Close both ends of a battery tray and give the cells' hold-downs something to screw to.

- Datum: floor, under the middle of the tray. The tray's floor surface is at 60 mm, its inside is 803 mm wide, and its lower inside corners have an 8 mm radius. The wall will be welded in.
- The cells reach 369.5 mm from the middle, plus 5 mm for foam, and stand 370 mm high.
- Three insulating bars run over the cells from end to end, at 0 and 266 mm either side of centre. A 4 mm foam strip under each should be squeezed by 1 mm. M6 screws hold them, 402.5 mm from the middle of the tray.
- At one end, cable clamps need M6 threads: two on top, 310.5 mm either side of centre and in line with the bars' screws, and two on the outer face, 125 mm either side and 153 mm up.
- Frame members stand 435 mm from the middle, and others pass 412 mm above the floor.
- 420 kg of cells may lean on it in a hard stop. 120 a year.

A flat wall would have no face for the bars' screws, and its top edge would be slack when the cells lean on it. One outward bend along the top cures both. I use 6 mm S235, laser cut and bent, thick enough to tap M6 directly.

The wall's inner face stands 374.5 mm from the middle, just past the foam. The lip's top is at 373 mm, 3 mm above the cells, so a bar screwed down on it squeezes its 4 mm foam by 1 mm. The lip reaches out to 414.5 mm, clear of the frame members at 435 mm.

The bottom corners are cut off by 8 mm to pass the tray's bend radius, so the wall sits flat on the floor for welding. It is 801 mm wide: at 803 mm, the same as the tray's inside, it would jam in any tray bent a little narrow. The welds close the 1 mm left on each side.

Both ends get every thread. The clamps use them at one end only, but a single part then serves both.

The model, in build123d:

```python
"""Tray end."""

from build123d import *

CELL_W = 128
CELL_L = 181
CELL_H = 310
COLUMNS = 6
ROWS = 4
CELL_GAP = 5
PITCH_X, PITCH_Y = CELL_W + CELL_GAP, CELL_L + CELL_GAP
TRAY_IN, PACK_END = (COLUMNS * PITCH_X + CELL_GAP) / 2, (ROWS * PITCH_Y + CELL_GAP) / 2
TRAY_T = 6
TRAY_R = 8
TRAY_Z = 54
TRAY_LIP = 40
END_PLAY = 1  # on each side, for a tray bent a little narrow; the welds close it
CELL_Z = TRAY_Z + TRAY_T
CELL_TOP = CELL_Z + CELL_H
TRAY_RIM = CELL_TOP + 3
BAR_XS = (-2 * PITCH_X, 0, 2 * PITCH_X)
BAR_SCREW = PACK_END + 28
CLEAT_ARM = 22
CLEAT_X = (COLUMNS - 1) * PITCH_X / 2 - CLEAT_ARM
FUSE_BOX_Z = 190
MINUS_Z = FUSE_BOX_Z - 15
MINUS_CLEATS = (-125, 125)
X = (1, 0, 0)
Y = (0, 1, 0)
DOWN = (Align.CENTER, Align.CENTER, Align.MAX)
CUT = Mode.SUBTRACT


def facing(x, y, z, way):
    """A place whose z axis points the given way."""
    return Plane((x, y, z), x_dir=Y if way[0] else X, z_dir=way).location


def shape(points, plane=Plane.XY):
    """A sketch through corners (u, v) or (u, v, radius)."""
    turn = sum(a[0] * b[1] - a[1] * b[0] for a, b in zip(points, points[1:] + points[:1]))
    with BuildSketch(plane) as sketch:
        Polygon(*[p[:2] for p in (points if turn > 0 else points[::-1])], align=None)
        for u, v, radius in (p for p in points if len(p) > 2):
            fillet(sketch.vertices().sort_by_distance((u, v, 0))[0], radius)
    return sketch.sketch


def folded(path, t, r, plane=Plane.XY):
    """The section of a bent sheet: one face follows the path, the metal lies to its left, r is the inner radius."""
    ways = [(Vector(b) - Vector(a)).normalized() for a, b in zip(path, path[1:])]
    near, far = [], []
    for point, a, b in zip(path, ways[:1] + ways, ways + ways[-1:]):
        left = Vector(-a.Y - b.Y, a.X + b.X) / (1 + a.dot(b))
        bend = a.cross(b).Z
        radii = [(), ()] if abs(bend) < 1e-6 else [(r + t,), (r,)] if bend > 0 else [(r,), (r + t,)]
        near.append((*point, *radii[0]))
        far.append((point[0] + t * left.X, point[1] + t * left.Y, *radii[1]))
    return shape(near + far[::-1], plane)


def drilled(d, depth, *places):
    """Holes that go down from each place."""
    with Locations(*places):
        Cylinder(d / 2, depth, align=DOWN, mode=CUT)


with BuildPart() as end:
    extrude(folded([(PACK_END + TRAY_T, CELL_Z), (PACK_END + TRAY_T, TRAY_RIM - TRAY_T), (PACK_END + TRAY_LIP, TRAY_RIM - TRAY_T)], TRAY_T, TRAY_R, Plane.YZ),
            TRAY_IN - END_PLAY, both=True)
    chamfer(end.edges().filter_by(Axis.Y).group_by(Axis.Z)[0], TRAY_R)
    drilled(6, TRAY_T, *[(x, BAR_SCREW, TRAY_RIM) for x in (*BAR_XS, CLEAT_X, -CLEAT_X)])
    drilled(6, TRAY_T, *[facing(x, PACK_END + TRAY_T, MINUS_Z - CLEAT_ARM, Y) for x in MINUS_CLEATS])

result = end.part
```
